The link tube of a robot's forearm, 100 a year. At each end a turned aluminium collar slides inside and is bonded. The collars' sleeves are 89.6 in diameter and 40 long, and their shoulders stand 615 apart. Each sleeve has four radial holes for 6 mm pins, 20 from its shoulder and at 45°, 135°, 225° and 315°. A fixture sets the collars' distance and angle while the adhesive cures, so your part must not force either. The root end sees up to 841 Nm of bending. At the far end hang 34 kg, which should sag the tube by less than half a millimetre. Hose clamps go round the outside, and people may touch the ends before assembly.

Drawn 6061-T6 tube, 96 by 3 mm, has a 90 mm bore: 0.2 mm of adhesive round the sleeves without boring. It only needs sawing and drilling.

Stiffness and strength both suit the 3 mm wall. With I = 949,000 mm4, 334 N at the end bends it by 0.40 mm. At the pin holes, the weakest section, 841 Nm gives 47 MPa.

The tube is 614 long, so 0.5 mm stays open at each shoulder and a saw cut that is slightly out of square does no harm. The pin holes are 6.6 across, 19.5 from each end, and leave 0.3 round each pin. Adhesive fills both gaps, and the fixture alone decides the alignment. Both ends are broken by 0.3 inside and out, for hands and so that the edge does not scrape off the adhesive.

The model, in FreeCAD:

```python
"""Forearm tube."""

import FreeCAD as App
import Part
from FreeCAD import Vector

FOREARM = 830
MEDIUM_PORT_Z = 86
MEDIUM_NECK = 22
MEDIUM_OFFSET = MEDIUM_PORT_Z + MEDIUM_NECK
SMALL_PORT = 68
FORE_TUBE_D = 96
FORE_TUBE_WALL = 3
TUBE_PIN = 6
TUBE_PINS = (45, 135, 225, 315)
TUBE_PIN_AT = 20
PIN_PLAY, END_GAP = 0.6, 0.5  # round each pin in a tube, and at each sawn end of it; adhesive fills both
ROOT_COLLAR = 30
WRIST_COLLAR = 9
FORE_TUBE = FOREARM - MEDIUM_OFFSET - SMALL_PORT - ROOT_COLLAR - WRIST_COLLAR
EDGE_BREAK = 0.3


def hole(d, depth):
    """Holes go down from z = 0."""
    return Part.makeCylinder(d / 2, depth + 1, Vector(0, 0, -depth))


def drill(shape, tool, spots):
    return shape.cut([tool.transformed(spot.toMatrix()) for spot in spots])


def make_ring(d, bore, length):
    ring = Part.makeCylinder(d / 2, length)
    if bore:
        ring = ring.cut(Part.makeCylinder(bore / 2, length))
    return ring


def pin_spots(tube_d, z):
    """On a link tube's outside."""
    outward = App.Placement(Vector(tube_d / 2, 0, z), App.Rotation(Vector(0, 1, 0), 90))
    return [App.Placement(Vector(0, 0, 0), App.Rotation(Vector(0, 0, 1), a)) * outward for a in TUBE_PINS]


def tube_pin_spots(d, length):
    return pin_spots(d, TUBE_PIN_AT - END_GAP) + pin_spots(d, length - END_GAP - TUBE_PIN_AT)


d = FORE_TUBE_D
wall = FORE_TUBE_WALL
length = FORE_TUBE

tube = make_ring(d, d - 2 * wall, length - 2 * END_GAP)
tube = tube.makeChamfer(EDGE_BREAK, [e for e in tube.Edges if isinstance(e.Curve, Part.Circle)])
tube = drill(tube, hole(TUBE_PIN + PIN_PLAY, wall + 1), tube_pin_spots(d, length))

result = tube
Part.show(result)
```
